A pair of angular contact bearings, 62 mm outside, is pushed up against a shoulder in an aluminium block. Your part keeps their outer rings there. Call the lower face of the bearings z = 0. The block's face around the 62 mm seat is at z = -1.5, flat out to diameter 90, and can be threaded. The pair may be up to 0.4 mm under its nominal width, and must still be held.

A locknut, 52 mm across, turns with the shaft from z = 0 to -8. Below it, from z = -8 down, turns a collar 58 mm across. The shaft pushes either way with up to 1,520 N. It runs in a closed, dry space. We need 300 a year.

The cap must always press on the bearings and never on the block. Its nose is 2 mm long, where the nominal recess is 1.5 mm, so the flange stands 0.5 mm off the block. With a pair 0.4 mm narrow, 0.1 mm of gap is still left.

The nose is 61.97 mm across and fits the bearing seat. The 56 mm bore clears the turning locknut by 2 mm all round and leaves a ring about 1.7 mm wide, inside the race's 1 mm corner, to press on the outer race.

The flange is 82 mm across and 5 mm thick, so it ends at z = -7, 1 mm above the collar. Four M4 screws on a 72 mm circle keep their heads outside the collar. At 2 Nm each gives about 2.5 kN, or 10 kN together against 1,520 N. More torque would dish the flange, since nothing backs it up.

It is a plain round piece, turned from C45 bar and drilled.

CAD program (build123d, mm):

```python
"""Bearing cap, nose up. Its z = 0 is the flange's lower face, 7 mm below the bearings' lower face."""

import math
from build123d import *

EDGE, FINE_EDGE = 0.5, 0.3  # edge breaks
FIT = 0.03  # play of a spigot in its pilot bore
METRIC = {4: (0.7, 3.3, 4.5, 8, 7, 3), 5: (0.8, 4.2, 5.5, 9.5, 8.5, 4), 6: (1, 5, 6.6, 11, 10, 5),
          8: (1.25, 6.8, 9, 14, 13, 6), 10: (1.5, 8.5, 11, 17.5, 16, 8)}
BALL_OD = 62


def circle_of(diameter, count, start=0):
    """Evenly spaced points on a circle."""
    return [(diameter / 2 * math.cos(a), diameter / 2 * math.sin(a)) for a in (math.radians(start + 360 * k / count) for k in range(count))]


BLOCK_ROOM_H = 28.5
BLOCK_SEAT_Z = 30
LAND_D = 56
CAP_D = 82
CAP_T = 5
CAP_SCREWS = circle_of(72, 4, 45)
CAP_GAP = 0.5  # a matched pair of bearings may be 0.4 under width
CAP_NOSE = BLOCK_SEAT_Z - BLOCK_ROOM_H + CAP_GAP
CAP_OUT = [(CAP_D, 0, EDGE), (CAP_D, CAP_T, EDGE), (BALL_OD - FIT, CAP_T, 0), (BALL_OD - FIT, CAP_T + CAP_NOSE, FINE_EDGE)]
CAP_IN = [(LAND_D, 0, EDGE), (LAND_D, CAP_T + CAP_NOSE, FINE_EDGE)]


def chamfered(corners):
    """The points (radius, z) of a closed section, each corner cut by its chamfer."""
    points = []
    for before, (d, z, size), after in zip(corners[-1:] + corners[:-1], corners, corners[1:] + corners[:1]):
        corner = Vector(d / 2, z)
        for other in (before, after) if size else ():
            moved = corner + (Vector(other[0] / 2, other[1]) - corner).normalized() * size
            points.append((moved.X, moved.Y))
        if not size:
            points.append((d / 2, z))
    return points


def section(outside, inside, grooves=(), radius=0):
    """Half the axial section of a turned piece; radius rounds the grooves' corners."""
    with BuildSketch(Plane.XZ) as sketch:
        with BuildLine():
            Polyline(*chamfered(outside + inside[::-1]), close=True)
        make_face()
        for root, z, width in grooves:
            with Locations((root / 2, z)):
                if radius:
                    RectangleRounded(6, width, radius, align=(Align.MIN, Align.MIN), mode=Mode.SUBTRACT)
                else:
                    Rectangle(6, width, align=(Align.MIN, Align.MIN), mode=Mode.SUBTRACT)
    return sketch.sketch


def top(z):
    """The face at this height that looks up."""
    return Plane.XY.offset(z)


def on(face, points):
    """Places on a level face, given by the piece's x and y."""
    return [Plane((x, y, face.origin.Z), x_dir=(1, 0, 0), z_dir=face.z_dir).location for x, y in points]


def drilled(places, diameter, depth):
    return [place * Solid.make_cylinder(diameter / 2, depth, Plane((0, 0, -depth))) for place in places]


with BuildPart() as cap:
    revolve(section(CAP_OUT, CAP_IN), Axis.Z)
    add(drilled(on(top(CAP_T), CAP_SCREWS), METRIC[4][2], CAP_T), mode=Mode.SUBTRACT)

result = cap.part
```
